Clinic staff take a treatment head off its robot without tools. Design the head's half of the coupling, 150 a year.

Datum: the head's back face, z toward the skin; angles with the head locked. The arm's socket has a 48 mm bore, 19.5 mm deep, round a 33.4 mm contact nose. Its rim, 72 mm across, lies at z = -0.1. Two 4 mm pins at z = -7, at 45° and 235°, end 21.5 mm from the axis. A sprung 3 mm plunger at z = -12.5, 112.5°, reaches in to 22 mm. The contacts need a turn of 45°, stopped at both ends.

The head has a pocket 68.4 mm across and 6 mm deep, with four screw posts on a 59 mm circle, first at 45°. A contact insert, 34 mm across, goes in from the head's side; its 42 mm flange rests at z = 6.

The head presses with 60 N, up to 30 mm off axis. Gel must stay out.

The socket's pins call for a bayonet. I turn the plug from 6061 and mill the slots; hard anodising, 30 µm, resists the pins.

The 47.92 mm barrel fits the 48 mm bore. Pins enter by two 5 mm slots, 45° beyond their locked places, and run in a 4.2 mm groove that leaves 0.2 mm of play. As the slots are 190° apart, the head enters one way only. I mill them from the side, with flat bottoms 21 mm from the axis over the full 5 mm, which clear the pins' ends by 0.5 mm. Round bottoms of that depth would stop the pins: at the pins' edges they are 0.5 mm too shallow, or still 0.1 mm if the pins have a 0.4 mm chamfer. Holes for two 3 mm stop pins, at 35° and 100°, limit the turn.

A 30° cone at the nose pushes the plunger back. The plunger drops into a single 3.1 mm hole, so it locks only when the head is home.

A 68 mm flange passes the pressing force to the socket's rim and takes four screws with sunk heads. Next to it is a groove for a 1.5 mm O-ring, squeezed by 20%. The flange's joint with the head and the screw holes lie outside this ring, and gel would creep in there, so flange and screw heads are bedded in silicone when the head is put together. What squeezes out is wiped off flush, since the socket's rim bears on this face. The 34 mm bore leaves 4 mm of wall under the bayonet groove.

CAD program (FreeCAD, mm):

```python
"""Coupling plug. The head's back face, z = 0 in the brief, is at z = 183 here."""

import math
import FreeCAD as App
import Part
from FreeCAD import Vector

LEAD_IN = 0.5
DOWEL_GRIP = 0.02
CORD = 1.5
HEAD_FROM = 183
PLUG, PLUG_FROM, PLUG_FLANGE, PLUG_FLANGE_H, HEAD_CIRCLE = 48, 164, 68, 6, 59
CONTACT = 34
BAYONET_AT, BAYONET_PIN, BAYONET_ROOT, BAYONET_ANGLES, BAYONET_TURN = 176, 4, 42, (45, 235), 45  # uneven, so that the head goes in one way only
STOP_PIN = 3
STOP_PIN_ANGLES = (35, 100)
LATCH_AT = 170.5
LATCH_ANGLE = 112.5
LATCH_PIN = 3
LATCH_DEPTH = 2
PLUG_SEAL_AT = 180.3


def sin(a):
    return math.sin(math.radians(a))


def cos(a):
    return math.cos(math.radians(a))


def tan(a):
    return math.tan(math.radians(a))


def on_circle(circle, *angles):
    return [(circle / 2 * cos(a), circle / 2 * sin(a)) for a in angles]


def spaced(circle, count, first=0):
    return on_circle(circle, *(first + 360 * k / count for k in range(count)))


def turned(profile):
    """Revolves corners (r, z) about the Z axis."""
    points = [Vector(r, 0, z) for r, z in profile]
    face = Part.Face(Part.makePolygon([*points, points[0]]))
    return face.revolve(Vector(0, 0, 0), Vector(0, 0, 1), 360)


def rounds(points, d, start, end):
    """Cylinders between two heights."""
    return [Part.makeCylinder(d / 2, end - start, Vector(x, y, start)) for x, y in points]


def drill(d, depth, origin, direction, point):
    """A blind hole's shape, which ends in the drill's point."""
    shank = Part.makeCylinder(d / 2, depth, origin, direction)
    tip = Part.makeCone(d / 2, 0, d / 2 / tan(point / 2), origin + direction * depth, direction)
    return shank.fuse(tip)


def ring(bore, outside, start, end):
    return turned([(bore / 2, start), (outside / 2, start), (outside / 2, end), (bore / 2, end)])


def radial(angle):
    return Vector(cos(angle), sin(angle), 0)


def head_points():
    return spaced(HEAD_CIRCLE, 4, 45)


HEAD_SEAT = HEAD_FROM + 3
PLUG_END = HEAD_FROM + PLUG_FLANGE_H
GROOVE = (BAYONET_AT - BAYONET_PIN / 2 - 0.05, BAYONET_AT + BAYONET_PIN / 2 + 0.15)
SEAL_GROOVE, SEAL_ROOT = (PLUG_SEAL_AT - 1.05, PLUG_SEAL_AT + 1.05), PLUG - 1.6 * CORD
NOTCH = 5
LATCH_HOLE, PLUG_CONE = LATCH_PIN + 0.1, (2.2, 3.8)  # the plug's 30 degree cone pushes the plunger back
PLUG_R, HEAD_HOLE, HEAD_SINK = PLUG / 2 - 0.04, 3.2, 6
PLUG_PROFILE = [(PLUG_R - PLUG_CONE[0], PLUG_FROM), (PLUG_R, PLUG_FROM + PLUG_CONE[1]), (PLUG_R, HEAD_FROM), (PLUG_FLANGE / 2, HEAD_FROM), (PLUG_FLANGE / 2, PLUG_END)]

part = turned([(CONTACT / 2, PLUG_FROM + LEAD_IN), (CONTACT / 2 + LEAD_IN, PLUG_FROM), *PLUG_PROFILE, (CONTACT / 2, PLUG_END)])
part = part.cut([ring(BAYONET_ROOT, PLUG + 1, *GROOVE), ring(SEAL_ROOT, PLUG + 1, *SEAL_GROOVE)])

for a in BAYONET_ANGLES:  # the pins' ways in, with flat bottoms, since the pins' ends are flat
    way_in = Part.makeBox(10, NOTCH, BAYONET_AT - PLUG_FROM, Vector(BAYONET_ROOT / 2, -NOTCH / 2, PLUG_FROM))
    part = part.cut(way_in.rotated(Vector(0, 0, 0), Vector(0, 0, 1), a + BAYONET_TURN))

latch_face = radial(LATCH_ANGLE) * PLUG_R + Vector(0, 0, LATCH_AT)
part = part.cut(drill(LATCH_HOLE, LATCH_DEPTH + 1, latch_face, radial(LATCH_ANGLE) * -1, 118))  # the only place where the plunger drops in

for a in STOP_PIN_ANGLES:
    # runs 1 mm out into the bayonet groove
    part = part.cut(Part.makeCylinder((STOP_PIN - DOWEL_GRIP) / 2, BAYONET_ROOT / 2 + 1, Vector(0, 0, BAYONET_AT), radial(a)))

part = part.cut(rounds(head_points(), HEAD_HOLE, HEAD_FROM, PLUG_END))
part = part.cut(rounds(head_points(), HEAD_SINK, HEAD_FROM, HEAD_SEAT))  # the screws' heads are bedded in silicone, like the flange

result = part.removeSplitter()
Part.show(result)
```
